Carries the cross shaft of a serving robot's tray arms on its mast. Origin on the shaft's axis, midway between the arms; the mast is ahead.
- Shaft: 22 mm, level. The arms begin 52 mm to each side.
- Mast: 40 mm tube, centre 46 mm ahead. Two M6 rivet nuts in its rear, 24 mm above and below; heads 13 mm across and 1.5 mm high.
- Two bearing caps close over the shaft from behind with M6 screws: left cap at 37 mm, ±19 mm high; right cap at 37 mm, ±37 mm high. Screws reach 13 mm in.
- A lever turns with the shaft, from 24 mm right to 4 mm left, 15 mm in radius.
- An 8 × 50 mm pin, its ends chamfered 0.6 mm, crosses the shaft 14 mm to the right. It swings 22.5° either side of upright and must be stopped half a degree beyond.
- A rear cover needs two M3 threads, 38 mm above and below.
- Load: 24 N·m about the shaft.
- 60 a year.

One block of aluminium 6061, milled from the rear and then the front, keeps shaft, mast and stops in line. It is 100 mm wide, which leaves 2 mm to each arm, and 88 mm high.

The rear face lies 0.5 mm ahead of the shaft's axis, so the bed is just under a half circle and the shaft drops in. The front has a 40 mm saddle, 8 mm deep, that keeps the block square to the mast. Shallow 13.3 mm pockets fit over the rivet heads and locate it. Its two screws sit in 12 mm deep counterbores; at 48 mm apart, 24 N·m pulls the lower one with up to 500 N.

A pocket that reaches 16 mm ahead of the axis clears the lever. A 9 mm slot takes the cross pin; its floor, 13.22 mm ahead of the axis, meets the pin's ends at 23°. The caps' M6 threads are 15 mm deep.

The part in FreeCAD (millimetres):

```python
"""Shoulder block. Saddles the mast and beds the cross shaft, whose axis is x."""

import FreeCAD as App
import Part
from FreeCAD import Vector

SIDES = (1, -1)
END_THREAD = 15
MAST_Y = -26
MAST_D = 40
MAST_SCREW_Z = 24
RIVET_HEAD = (13, 1.5)
RIVET_PILOT = 13.3
SHOULDER_Y = 20
SHOULDER_Z = 980
COVER_SCREW_Z = 38
SHAFT_D = 22
STOP_PIN_X = -14
M3_THREAD = 7
SADDLE_W, SADDLE_H, SADDLE_FRONT, CLAMP_GAP = 100, 88, -34, 1
CLAMP_X = 37
CLAMP_SCREW_Z = 19
SADDLE_BORE, SADDLE_CORNER = (11, 12), 5
STOP_POCKET = (9, 60)
STOP_FLOOR = 13.22
LEVER_X = -24
LEVER_T = 28
LEVER_W = 30
INDEX_CAP_SCREW_Z = 37
PITCH = {3: 0.5, 4: 0.7, 5: 0.8, 6: 1, 8: 1.25}
CLEAR = {3: 3.4, 4: 4.5, 5: 5.5, 6: 6.6, 8: 9}


def hole(place, radius, depth):
    """A cylinder along z of its placement that goes depth each way."""
    cylinder = Part.makeCylinder(radius, 2 * depth, Vector(0, 0, -depth))
    return cylinder.transformed(place.toMatrix())


def tapped(place, d, depth):
    """A blind thread, with its tap drill three pitches deeper."""
    return [hole(place, d / 2, depth), hole(place, (d - PITCH[d]) / 2, depth + 3 * PITCH[d])]


def round_corners(box, radius):
    """Rounds the edges of a box that run along y."""
    return box.makeFillet(radius, [e for e in box.Edges if e.BoundBox.YLength > 1])


TO_REAR = App.Rotation(Vector(1, 0, 0), -90)
SHOULDER = App.Placement(Vector(0, SHOULDER_Y, SHOULDER_Z), App.Rotation())
RIVET_NUTS = [App.Placement(Vector(0, MAST_Y + MAST_D / 2, SHOULDER_Z + side * MAST_SCREW_Z), TO_REAR)
              for side in SIDES]


def stop_pocket():
    width, length = STOP_POCKET
    r, z = width / 2, (length - width) / 2
    left, right = STOP_PIN_X - r, STOP_PIN_X + r
    outline = Part.Wire([
        Part.LineSegment(Vector(left, 0, -z), Vector(left, 0, z)).toShape(),
        Part.Arc(Vector(left, 0, z), Vector(STOP_PIN_X, 0, z + r), Vector(right, 0, z)).toShape(),
        Part.LineSegment(Vector(right, 0, z), Vector(right, 0, -z)).toShape(),
        Part.Arc(Vector(right, 0, -z), Vector(STOP_PIN_X, 0, -z - r), Vector(left, 0, -z)).toShape(),
    ])
    return Part.Face(outline).extrude(Vector(0, -STOP_FLOOR, 0))


def lever_pocket():
    width, height, depth = LEVER_T + 6, LEVER_W + 4, LEVER_W / 2 + 1
    corner = Vector(LEVER_X + LEVER_T / 2 - width / 2, -depth, -height / 2)
    return round_corners(Part.makeBox(width, depth, height, corner), 3.2)


def cap_threads():
    """x and z of the screws of the left bearing cap (the clamp) and of the right one (the index cap)."""
    return [(x, side * z) for x, z in ((CLAMP_X, CLAMP_SCREW_Z), (-CLAMP_X, -INDEX_CAP_SCREW_Z)) for side in SIDES]


rear = -CLAMP_GAP / 2
thickness = rear - SADDLE_FRONT
block = Part.makeBox(SADDLE_W, thickness, SADDLE_H, Vector(-SADDLE_W / 2, SADDLE_FRONT, -SADDLE_H / 2))
block = round_corners(block, SADDLE_CORNER)

cuts = [
    hole(App.Placement(Vector(0, MAST_Y - SHOULDER_Y, 0), App.Rotation()), MAST_D / 2, SADDLE_H),
    hole(App.Placement(Vector(0, 0, 0), App.Rotation(Vector(0, 1, 0), 90)), SHAFT_D / 2, SADDLE_W),
    stop_pocket(),
    lever_pocket(),
]
for side in SIDES:
    place = App.Placement(Vector(0, rear, side * MAST_SCREW_Z), TO_REAR)
    cuts.append(hole(place, SADDLE_BORE[0] / 2, SADDLE_BORE[1]))
    cuts.append(hole(place, CLEAR[6] / 2, thickness))
for nut in RIVET_NUTS:  # their heads pilot the block
    cuts.append(hole(SHOULDER.inverse() * nut, RIVET_PILOT / 2, RIVET_HEAD[1]))
for x, z in cap_threads():
    cuts += tapped(App.Placement(Vector(x, rear, z), TO_REAR), 6, END_THREAD)
for side in SIDES:
    cuts += tapped(App.Placement(Vector(0, rear, side * COVER_SCREW_Z), TO_REAR), 3, M3_THREAD)

for tool in cuts:
    block = block.cut(tool)

result = block.removeSplitter()
Part.show(result)
```
